Each wheel of a toy robot has its own short axle. One design must serve the driven rear wheels and the free front ones: 400,000 a year.

Datum: the robot's middle plane; distances outward along the axle, in mm.

- Rear: a blind bearing bore, 3 to 3.2, ends at 11.9. A pressed-on gear has its hub from 13 to 24.6, bore at least 3.15 as far as 17 and 2.97 from there on. A lid's bearing, bore 3.1, runs from 24.8 to 30.1. Gear and lid go on from the wheel's end.
- Front: slots 3.2 wide, from 10.8 to 14.3, 24.7 to 25.8 and 28.1 to 29.7, with a recess 4.7 wide from 11.95 to 13.15 for endwise location.
- Wheel: bore 3.06 from 30.6 to 32.8, then 2.47 from 33.2 to its floor at 37.9. Pressed on.
- Torque 33 mN m at most, 181 rpm.
- The tyre's middle is at 35.2. The 0.24 kg toy may land on one wheel from 850 mm.
- Dry indoor use, greased bearings.

A landing on one wheel bends the axle where it leaves the lid, 5.1 mm from the tyre's middle. A 3 mm shaft has a section modulus of 2.65 mm³. Hardened to about 900 MPa yield, it stands 900 × 2.65 / 5.1 = 470 N there before it stays bent. That is why I use a hardening bolt steel. In front the last slot ends 5.5 mm from the tyre's middle, which leaves 900 × 2.65 / 5.5 = 430 N.

That the axle survives the fall is not shown. From 850 mm the toy brings 0.24 × 9.81 × 0.85 = 2.0 J, and a steady 430 N needs 4.7 mm to stop it. Tyre, wheel and shell must give that much, or the toy must tip aside. Drop toys on a front and on a rear wheel before the heading tools are ordered; if an axle stays bent, it and its bores must grow.

A 4.4 mm collar from 12.1 to 13 locates the axle endwise. The gear's hub is pressed up to it at the rear, and it runs in the recess in front. The wheel's end steps down to 2.5 mm, so the gear and the lid pass over the part that grips the wheel.

The piece is 30.4 mm long. At 400,000 a year, cold heading forms step and collar in two blows with hardly any waste; turning would need bar as thick as the collar. Knurls for gear and wheel are rolled on afterwards, then the axle is hardened and nickel plated. Without knurls the axle can't be relied on to carry the torque, as the bores are only 0.03 mm tight on its plain parts. The gear's knurl runs from 18 to 24, raised to 3.1 mm, where it also clears the front slots; the wheel's runs from 33.2 to 37.5, raised to 2.6 mm. Both stand 0.13 mm over their bores, so their ridges bite 0.065 mm deep. At the wheel, 33 mN m is 33 / 1.25 = 26 N on 20 ridges, or 26 / (20 × 0.065 × 4.3) = 5 MPa, which is little for a moulded wheel.

The wheel's knurl leaves a core of 2.3 mm, with a section modulus of 1.22 mm³. It begins 2 mm from the tyre's middle and stands 900 × 1.22 / 2 = 550 N there, more than the axle stands at the lid.

The part in FreeCAD (millimetres):

```python
"""Half axle."""

import math
import FreeCAD as App
import Part
from FreeCAD import Vector

THIN = 1.3
WHEEL_X = 30.6
WHEEL_W = 13.1
HUB_HOLE_DEPTH = 4.5
AXLE_D, AXLE_END_D, AXLE_STEP_X = 3, 2.5, 32.5  # the wheel's end is thinner, so that the output gear and the lid pass over its knurl
AXLE_FROM, COLLAR_X, COLLAR_D, COLLAR_W = 7.5, 12.1, 4.4, 0.9
AXLE_TO = WHEEL_X + WHEEL_W - HUB_HOLE_DEPTH - THIN  # the wheel is pressed on until the floor of its bore meets the axle
KNURLS = ((18, 24, 3.1, 24), (33.2, 37.5, 2.6, 20))  # under the output gear and under the wheel: from, to, diameter over the ridges, number of grooves
KNURL_CUT = 0.2  # side of the square whose corner forms a groove, 90 degrees and 0.14 deep


def axle_profile():
    """Radius and distance from the robot's middle plane, point by point; the axle is drawn along z, outward."""
    r, end, c, collar = AXLE_D / 2, AXLE_END_D / 2, 0.3, COLLAR_X + COLLAR_W
    return [(0, AXLE_FROM), (r - c, AXLE_FROM), (r, AXLE_FROM + c), (r, COLLAR_X), (COLLAR_D / 2 - 0.2, COLLAR_X), (COLLAR_D / 2, COLLAR_X + 0.2), (COLLAR_D / 2, collar - 0.2),
            (COLLAR_D / 2 - 0.2, collar), (r, collar), (r, AXLE_STEP_X), (end, AXLE_STEP_X + 0.5), (end, AXLE_TO - c), (end - c, AXLE_TO), (0, AXLE_TO)]


def make_half_axle():
    points = [Vector(r, 0, z) for r, z in axle_profile()]
    profile = Part.Face(Part.makePolygon(points + points[:1]))
    axle = profile.revolve(Vector(0, 0, 0), Vector(0, 0, 1), 360)
    h = KNURL_CUT / math.sqrt(2)  # half the square's diagonal
    for low, high, d, grooves in KNURLS:
        ridges = Part.makeCylinder(d / 2, high - low, Vector(0, 0, low))
        axle = axle.fuse(ridges).removeSplitter()
        corners = [Vector(d / 2 - h, 0, low), Vector(d / 2, -h, low), Vector(d / 2 + h, 0, low), Vector(d / 2, h, low)]
        square = Part.Face(Part.makePolygon(corners + corners[:1]))
        groove = square.extrude(Vector(0, 0, high - low))
        axle = axle.cut([groove.rotated(Vector(0, 0, 0), Vector(0, 0, 1), i * 360 / grooves) for i in range(grooves)])
    return axle


result = make_half_axle()
Part.show(result)
```
